- Supports the outer part of a linked track on a double idler wheel, and is the face that people see.
- Datum: outer end of the inner half's hub, measured outward.
- The hub has a socket of 12.3 mm at its mouth, narrowing inward by 1 degree a side. A ball bearing starts 9.35 mm inside and must stay free of cement.
- Axle parts up to 6 mm in diameter are put in, and later tightened, through the middle of this piece.
- Track: its knuckles run at 23.8 mm radius. Guide horns end at -1.2 mm, and the track's edge is at +8.3 mm.
- Load: about half of 37 N from track pull and weight.
- Dry rooms; 6,000 needed a year.

This half has no bearing of its own, so it must be centred by the socket. A 12.2 mm spigot, 6 mm long, does that. It ends 3.35 mm short of the bearing, which keeps cement out of it. Both halves are ABS, so one cement suits them, and moulding gives rim, dish and spigot in one shot.

The rim is 5.5 mm wide and 47.4 mm across, just inside the path of the knuckles. Its inner edge stands 0.5 mm from the guide horns, close enough to steer the track.

The wall is about 1.6 mm at rim and spigot. From the rim the face dishes in by 2.8 mm to the hub. The load acts only about 2 mm from the socket's mouth, so the spigot is hardly bent.

The bore is 9 mm at the face and still 8.7 mm at the spigot's end, so the 6 mm parts and a hex key pass. Six small hexagon heads surround it.

The part in FreeCAD (millimetres):

```python
"""Outer idler. Z points outward from the rim's outer face, which lies 4.8 mm outward of the brief's datum."""

import math
import FreeCAD as App
import Part
from FreeCAD import Vector

LEAD_IN = 0.3
DRAFT = 1
WALL = 1.6
FIT = 0.1
PITCH = 8
TEETH = 20
TOOTH_ANGLE = 360 / TEETH
PITCH_R = PITCH / 2 / math.sin(math.radians(TOOTH_ANGLE / 2))
KNUCKLE_R = 1.75
HUB_STEP = 0.4
IDLER_R = PITCH_R - KNUCKLE_R - FIT
OUTER_RIM_L = 5.5
RIM_FACE = 3
RIM_EDGE = 0.8
DISH_STEP, DISH_DEPTH, IDLER_STEP_R, IDLER_BORE = 0.5, 2.8, 7.8, 9
HUB_BOLTS, HUB_BOLT_R, HUB_BOLT_AF, HUB_BOLT_H = 6, 6.2, 1.5, 1.1
SPIGOT_D = IDLER_BORE + 2 * WALL
SPIGOT_L = 6  # it ends well short of the bearing, so that no cement reaches the seat
SLOPE = math.tan(math.radians(DRAFT))


def half_section(*corners):
    """A section for revolving, from (radius, z) corners; a third number rounds the corner."""
    points = [Vector(corner[0], 0, corner[1]) for corner in corners]
    edges = []
    last = points[-1]  # the last corner stays sharp
    for i, corner in enumerate(corners):
        point = points[i]
        if len(corner) == 3:
            rounding = corner[2]
            back = (points[i - 1] - point).normalize()
            ahead = (points[(i + 1) % len(points)] - point).normalize()
            half = back.getAngle(ahead) / 2
            start = point + back * (rounding / math.tan(half))
            end = point + ahead * (rounding / math.tan(half))
            middle = point + (back + ahead).normalize() * (rounding / math.sin(half) - rounding)
            edges.append(Part.LineSegment(last, start).toShape())
            edges.append(Part.Arc(start, middle, end).toShape())
            last = end
        else:
            edges.append(Part.LineSegment(last, point).toShape())
            last = point
    return Part.Face(Part.Wire(edges))


def hexagon(centre, across_flats):
    """A hexagon across Z, with flats towards +X and -X."""
    radius = across_flats / 2 / math.cos(math.radians(30))
    angles = [math.radians(30 + 60 * i) for i in range(6)]
    points = [centre + Vector(radius * math.cos(a), radius * math.sin(a), 0) for a in angles]
    return Part.makePolygon(points + points[:1])


SPIGOT_END = -DISH_DEPTH - HUB_STEP - WALL - SPIGOT_L

bore, spigot, dish_r, hub = IDLER_BORE / 2, SPIGOT_D / 2, IDLER_R - RIM_FACE, -DISH_DEPTH - HUB_STEP
under, lean = hub - WALL, SLOPE * OUTER_RIM_L
tip = spigot - SLOPE * (SPIGOT_L - LEAD_IN)
wheel = half_section(
    (bore - SLOPE * (hub - SPIGOT_END), SPIGOT_END), (tip - LEAD_IN, SPIGOT_END), (tip, SPIGOT_END + LEAD_IN), (spigot, under, LEAD_IN),
    (IDLER_STEP_R, under), (IDLER_R - WALL - lean, -DISH_STEP - WALL, LEAD_IN), (IDLER_R - WALL, -OUTER_RIM_L), (IDLER_R, -OUTER_RIM_L),
    (IDLER_R - lean, -RIM_EDGE), (IDLER_R - RIM_EDGE, 0), (dish_r, 0), (dish_r - LEAD_IN, -DISH_STEP),
    (IDLER_STEP_R, -DISH_DEPTH), (IDLER_STEP_R, hub), (bore, hub)).revolve(Vector(0, 0, 0), Vector(0, 0, 1), 360)

bolt_top_af = HUB_BOLT_AF - 2 * HUB_BOLT_H * math.tan(math.radians(2 * DRAFT))
bolts = []
for i in range(HUB_BOLTS):
    angle = 2 * math.pi * i / HUB_BOLTS
    foot = Vector(HUB_BOLT_R * math.cos(angle), HUB_BOLT_R * math.sin(angle), hub)
    head = foot + Vector(0, 0, HUB_BOLT_H)
    bolts.append(Part.makeLoft([hexagon(foot, HUB_BOLT_AF), hexagon(head, bolt_top_af)], True, True))

result = wheel.fuse(bolts).removeSplitter()
Part.show(result)
```
